At one end of a gantry's beam, a toothed belt turns round a pulley above the beam. Please design the pulley's support. Datum: the beam's top, under the pulley's axis.

- The beam is an 80 x 80 mm aluminium profile. Both side faces have a slot for M5 slot nuts, 20 below the top.
- The belt's middle is 32 up. The pulley is 51 across its flanges and 20 thick. It hangs on a stud whose seat is 53.2 up, with 16 of M8 thread above that.
- The belt leaves along the beam, inboard.
- A guide rail ends 60 inboard on the rear face; a bracket's edge lies 42 outboard on the front face. Under the pulley, a buffer's bracket covers the rear face from 41 below the top downward.

The support must also tension the belt, whose clamp can be reset in steps of 5 mm. The belt pulls with up to 1.4 kN. The beam reverses hard all day, in a damp bay. 30 a year.

The pulley hangs over the beam, so the support spans the beam like a small bridge. It is a channel bent from 4.76 mm S235 and open at both ends for the belt. Its inside is 80.2 mm wide and slips over the profile; the stud goes through a 9 mm hole in the top.

The legs reach 32 mm down the beam's sides, past the slots. Two M5 screws in each leg clamp it there, 68 mm apart: 26 outboard and 42 inboard of the stud. At 6 kN and a friction of 0.15, each holds 0.9 kN. The belt's pull, 52 mm above them, loads each with 0.35 kN along the slot and 0.54 across it: 0.64 together, a reserve of 1.4. Screws 44 mm apart, on a bridge of 72, would bear 0.83 across the slot and 0.9 together. That leaves no reserve against slipping, and a slip slackens the belt. The bridge is therefore 88 mm long. The extra 16 lie inboard, where its end stays 8 mm short of the guide rail. Full load must still be tested.

Tension comes from sliding the whole bridge along the slots, so it needs no slots of its own. Its outboard end lies 36 mm from the stud, so it can move 6 mm outboard before it meets the bracket. That takes up 12 mm of belt, more than two steps of the clamp. It is zinc-plated.

CAD program (build123d, mm):

```python
"""Idler bridge. It slides along the beam's slots to tension the belt.

The origin is on the stud's axis in its upper face, 58 above the beam's top; x runs inboard along the beam, z up.
"""

import math
from build123d import *

X, Y, Z = Vector(1, 0, 0), Vector(0, 1, 0), Vector(0, 0, 1)
CUT = Mode.SUBTRACT
SIDES = (1, -1)  # the beam's two side faces
HERE = Location()
PLATE = 4.76
THICK = 9.53
CLEAR = {3: 3.4, 4: 4.5, 5: 5.5, 6: 6.6, 8: 9, 10: 11, 12: 13.5, 14: 15.5}


def spot(at, way, x=None):
    """A place whose z points along way, such as the seat of a screw's head."""
    way = Vector(way).normalized()
    x = Vector(x) if x else (X if abs(way.X) < 0.9 else Y)
    return Plane(at, x_dir=x - way * x.dot(way), z_dir=way).location


def within(frame, places):
    """Places as the piece that stands at frame sees them."""
    return [frame.inverse() * p for p in places]


def drills(places, d, depth, above=0):
    """Drill bodies, to be cut from a piece."""
    drill = Solid.make_cylinder(d / 2, depth + above, Plane.XY.offset(-depth))
    return [drill.moved(p) for p in places]


def bores(places, d):
    """Holes through the sheet that lies under each place."""
    return drills(places, d, 14, 2)


def beside(points, t):
    """The line that runs t to the left of points."""
    line = [Vector(p) for p in points]
    lefts = [Z.cross((b - a).normalized()) for a, b in zip(line, line[1:])]
    return [p + (a + b) * (t / (1 + a.dot(b))) for p, a, b in zip(line, lefts[:1] + lefts, lefts + lefts[-1:])]


def strip(points, t, radius=None):
    """The section of a folded sheet: one face runs through points, the metal lies to the left of it."""
    radius = radius or bend_radius(t)
    line, other = [Vector(p) for p in points], beside(points, t)
    ways = [b - a for a, b in zip(line, line[1:])]
    with BuildSketch() as section:
        with BuildLine():
            Polyline(*line, *other[::-1], close=True)
        make_face()
        for k in range(1, len(line) - 1):
            left_turn = ways[k - 1].cross(ways[k]).Z > 0
            for corner, r in ((line[k], radius + t * left_turn), (other[k], radius + t * (not left_turn))):
                fillet(section.vertices().sort_by_distance(corner)[0], r)
    return section.sketch


def bend_radius(t):
    return math.ceil(1.25 * t)


def folded(points, t, start, end, plane=Plane.XZ, radius=None):
    """A folded sheet of one section, drawn on plane, from start to end along the axis that the plane leaves out."""
    along = Vector(*map(abs, plane.z_dir))
    with BuildPart() as sheet:
        with BuildSketch(Plane(along * start, plane.x_dir, plane.z_dir)):
            add(strip(points, t, radius))
        extrude(amount=end - start, dir=along)
    return sheet.part


TUBE = 50.8
HALF = TUBE / 2
FRAME_X = 870
BEARER_Z = 800
BEARER_TOP = BEARER_Z + HALF
GANTRY_Y = 870
RUNNER_H = 30
SEAT = (800, 38.1, 12)
SHIM = (30, 36, 1)
LONG_RAIL = spot((FRAME_X, GANTRY_Y, BEARER_TOP + SHIM[2] + SEAT[2]), Z, Y)
PROFILE = 80
SLOT_AT = 20
FOOT_LOW = LONG_RAIL.position.Z + RUNNER_H
PROFILE_LOW = FOOT_LOW + THICK
PROFILE_Z, PROFILE_TOP = PROFILE_LOW + PROFILE / 2, PROFILE_LOW + PROFILE
CROSS_PULLEY_X = 770
CROSS_BELT_Z = PROFILE_TOP + 32
SERVO_FACE_Z = CROSS_BELT_Z + 26
BRIDGE_ENDS, SCREWS_AT = (-36, 52), (-26, 42)  # from the stud: outboard, inboard. Screws so far apart don't slip under the belt's pull
BRIDGE_SCREWS = [spot((dx - CROSS_PULLEY_X, GANTRY_Y + k * (PROFILE / 2 + PLATE + 0.1), PROFILE_Z + SLOT_AT), Y * k) for k in SIDES for dx in SCREWS_AT]
BRIDGE_AT = spot((-CROSS_PULLEY_X, GANTRY_Y, SERVO_FACE_Z), Z)
holes = [([HERE], CLEAR[8])]

half, low = PROFILE / 2 + 0.1, PROFILE_Z + 8 - SERVO_FACE_Z
with BuildPart() as bridge:
    add(folded([(-half, low), (-half, -PLATE), (half, -PLATE), (half, low)], PLATE, *BRIDGE_ENDS, Plane.YZ, 5))
    add(bores(within(BRIDGE_AT, BRIDGE_SCREWS), CLEAR[5]), mode=CUT)
    for places, d in holes:
        add(bores(places, d), mode=CUT)

result = bridge.part
```
